Three lifting screws stand in an aluminium plate, each in a pair of angular-contact bearings of 20 x 47. This part keeps a pair in its seat.

Datum is the plate's top face and the screw's axis. The outer rings stand 0.2 above that face. The inner rings, 30 across, and a 28 mm collar on the screw turn with it and must stay free. Four M6 threads are ready in the plate on a circle of 74. With the lift down, screw heads on the ball nut come to 10 above the face, within 31 of the axis.

Normally the bearings push down into the seat. If the lift jams while lowering, each screw pulls up with as much as 6.3 kN. 600 are needed a year.

A flat ring does this job, because the bearings already stand proud. Tightened down, it closes on the outer rings before it meets the plate, so they are clamped without shims or a turned spigot.

The bore is 41. That leaves 3 mm of overlap on the 47 mm outer ring, and 5.5 mm of air round the rotating inner ring. The outside is 88, which leaves about 4 mm of steel beyond the screw holes of 6.6.

In a jam, 6.3 kN presses some 15 mm inside the screw circle. Only four screws hold the ring, so it bends as a whole, most across a diameter midway between them. There half the load acts 14 mm from the cut and its two screws 26.2 mm, which gives roughly 3,150 x 12.2 / (47 x 25/6) = 196 MPa at 5 mm thickness, as a mean over the cut. S235 yields at 235, so the margin is modest: the edge of the bore sees more than the mean and may yield a little, but the whole cut gives way only at 1.8 times this load. The ring's top then lies 5.2 above the plate, clear of the ball nut's screw heads at 10. A laser cuts it complete from sheet. It is zinc plated.

The model, in build123d:

```python
"""Bearing cap. z = 0 is its underside, 0.2 above the plate's top face."""

from math import cos, radians, sin
from build123d import *

BOSS_D = 86
BOSS_PCD = 74
CAP_T = 5
CAP_BORE = 41
CLEAR = {3: 3.4, 4: 4.5, 5: 5.5, 6: 6.6, 8: 9, 10: 11}


def polar(radius, angle):
    return radius * cos(radians(angle)), radius * sin(radians(angle))


def circle_of(diameter, count, first=0, centre=(0, 0)):
    return [(centre[0] + x, centre[1] + y) for x, y in (polar(diameter / 2, first + 360 * k / count) for k in range(count))]


def holes(points, diameter, top, depth, plane=Plane.XY):
    with Locations([plane * Pos(x, y, top) for x, y in points]):
        Cylinder(diameter / 2, depth, align=(Align.CENTER, Align.CENTER, Align.MAX), mode=Mode.SUBTRACT)


BOSS_HOLES = circle_of(BOSS_PCD, 4, 45)

with BuildPart() as cap:
    with BuildSketch():
        Circle(BOSS_D / 2 + 1)
        Circle(CAP_BORE / 2, mode=Mode.SUBTRACT)
    extrude(amount=CAP_T)
    holes(BOSS_HOLES, CLEAR[6], CAP_T, CAP_T)

result = cap.part
```
